The thermostat in a cabinet heater is set with a screwdriver dial. This part turns the dial's rotation into a fine axial movement that loads the leaf spring carrying the contact blade.

Heights are from the lower end of the nut thread, with the dial at its highest.

- Nut: right-hand M5 x 0.8 in a plastic case, from 0 to 8.5 mm. It must stay fully engaged while 300° of turn moves the part down 0.67 mm.
- Leaf spring: touched on the axis at -2.5 mm. It tilts about 0.6° at each switching. Two rivet heads on it, 2.8 mm wide and 0.9 mm high, sit 3.6 mm from the axis.
- Dial: plastic, with a blind 4.92 mm bore from 10.5 to 15.5 mm, put on after calibration. It must not slip.
- Loads: a coil spring lifts the dial with 10 N. The leaf pushes up with at least 5 N, and an estimated 35 N in deep cold.
- Fitted from above. Live at 230 V, -45 to +70 °C, with condensation.
- 20,000 a year.

The interfaces fix the length: 2.5 mm below the nut's lower end plus 15.5 mm above it gives 18 mm.

At 35 N the full 2.6 mm section of the tip sees only 35 / 5.3 = 6.6 MPa. Its rounded end bears on a far smaller spot, so wear there is to be tested. I chose C260 brass because it does not rust in condensation and is ductile enough to form cold. The shank and tip are extruded from wire, then the thread and knurl are rolled, so no metal is cut away at 20,000 a year.

- **Tip:** 2 mm long, with its end rounded at R1.2. The leaf can rock there and the contact stays close to the axis. The tip passes the rivet heads with 0.9 mm to spare.
- **Thread:** 10.6 mm long. That covers the 8.5 mm nut and the 0.67 mm of travel, with some left for the chamfered start.
- **Knurl:** it starts 13 mm from the tip. At 5 mm the end is already 0.08 mm larger than the dial's bore, and the teeth bite in further to carry the turning and the 10 N pull. A 0.4 mm chamfer leads it in.

The tip is narrower than the nut's thread, so the part screws in from above.

CAD program (OpenSCAD, mm):

```openscad
// Spindle, tip down. z = 0 is the end of the tip, which is at -2.5 mm in the brief's heights.

$fn = 96;

SPINDLE_D = 5;
SPINDLE_L = 18;
SPINDLE_CHAMFER = 0.4;
TIP_D = 2.6;
TIP_L = 2;
TIP_R = 1.2;

module spindle() {
    r = SPINDLE_D / 2;
    c = SPINDLE_CHAMFER;
    tip = TIP_D / 2;

    rotate_extrude()
        polygon(concat(
            [[0, 0]],
            // rounded end of the tip
            [for (i = [0 : 24])
                let (a = -90 + i * 90 / 24)
                [tip - TIP_R + TIP_R * cos(a), TIP_R + TIP_R * sin(a)]],
            [
                [tip, TIP_L],
                [r - c, TIP_L],
                [r, TIP_L + c],
                [r, SPINDLE_L - c],
                [r - c, SPINDLE_L],
                [0, SPINDLE_L]
            ]
        ));
}

spindle();
```
